Five wires, three of 2 mm and two of 0.8 mm, rise from a circuit board in a motor and must pass a brake without touching its disc, which spins with a radius of 33.5 mm. Heights count from the board, distances from the shaft's axis. The thick ones are soldered at 39.3 mm (0 and ±5 mm to the side); the thin ones come through holes at 37 mm (±2.5 mm). The brake stands from 4 to 37.9 mm high and has a notch 17 mm wide, open outward from 34.7 mm, with R3 corners; the housing's wall is at 43.5 mm. The wires leave by a 10 mm hole at 36 mm, 50 mm up, and the housing is lowered over them blind. The board offers two 1.4 mm holes at 33.6 mm, ±2.8 mm. It gets up to 140 °C there; 6,000 a year.

The wires need a chimney that stands on the board, guards them past the brake and holds them in line with the hole while the housing comes down. PPS-GF40 still has about half its stiffness at 140 °C, enough for a tube that only guides wires, and fills thin walls, so I mould it.

At its foot the duct is an oblong tube of 15.5 × 6.5 mm, centred 38.5 mm out. It narrows upward, which leaves at least 1.1 mm at each side of the notch and 0.55 mm at the floor. With 1 mm walls, the passage of 13.5 × 4.5 mm takes in all five wires at its foot. It is 37.9 mm high, so the wires are covered right to the brake's far end.

Outside and passage narrow upward together, by 0.5° on the side toward the shaft and by 5° at the two rounded ends. The wall stays even, and the core that forms the passage draws out through the foot.

The narrow mouth lines the wires up with the hole. With 0.5° all round, the passage would still be 12.8 mm wide at the top, and the two outer thick wires would rise about 6 mm from the middle of a hole of 5 mm radius and meet the housing 1 mm outside its edge. So the passage ends at 6.5 × 3.4 mm, centred 38.3 mm out. No point of it is then more than 4.5 mm from the hole's middle, 0.5 mm inside the edge. The three thick wires still fit side by side, 6 mm in all, with the thin ones against them.

The duct can't hold the wires' free ends, which run on past its mouth. Before the housing comes down, the five ends must be taped together and drawn through the hole, then kept taut as it is lowered.

A 1 mm foot reaches inward under the brake and carries two 1 mm pegs for the board's holes. They place the duct; varnish then holds it.

The part in CadQuery (millimetres):

```python
"""Lead duct."""

import cadquery as cq

REAR_BEARING_Z = 96
SHEETS = 180
SHEET_T = 0.35
STACK_Z = -19
STACK_L = SHEETS * SHEET_T
STACK_END = STACK_Z + STACK_L
GUARD_H = 10.5
BOARD_T = 1.6
BOARD_PEG_D = 1
BOARD_Z = STACK_END + GUARD_H
DUCT_X, DUCT_SIZE, DUCT_WALL, DUCT_PEG_AT = 38.5, (15.5, 6.5), 1, (33.6, 2.8)
DUCT_MOUTH_X, DUCT_MOUTH = 38.3, (8.5, 5.4)  # its passage lies within the housing's hole, seen along the shaft
CORE_SPIGOT_L = 2
CORE_BACK_Z = REAR_BEARING_Z - CORE_SPIGOT_L

length, (peg_x, peg_y) = CORE_BACK_Z - BOARD_Z - BOARD_T, DUCT_PEG_AT


def tube(wall):
    """The duct's outline, drawn in by wall, lofted from the board to the mouth."""
    (width, depth), (mouth_width, mouth_depth) = DUCT_SIZE, DUCT_MOUTH
    return (
        cq.Workplane("XY", origin=(DUCT_X, 0, 0))
        .slot2D(width - 2 * wall, depth - 2 * wall, 90)
        .workplane(offset=length, origin=(DUCT_MOUTH_X, 0, 0))
        .slot2D(mouth_width - 2 * wall, mouth_depth - 2 * wall, 90)
        .loft(ruled=True)
    )


foot = (
    cq.Workplane("XY", origin=((peg_x - 1.2 + DUCT_X) / 2, 0, 0))
    .placeSketch(cq.Sketch().rect(DUCT_X - peg_x + 1.2, 2 * peg_y + 2.4).vertices().fillet(1))
    .extrude(DUCT_WALL, taper=1)
)
pegs = (
    cq.Workplane("XY")
    .pushPoints([(peg_x, -peg_y), (peg_x, peg_y)])
    .circle(BOARD_PEG_D / 2)
    .extrude(-BOARD_T, taper=1)
)

result = tube(0).union(foot).cut(tube(DUCT_WALL)).union(pegs)
```
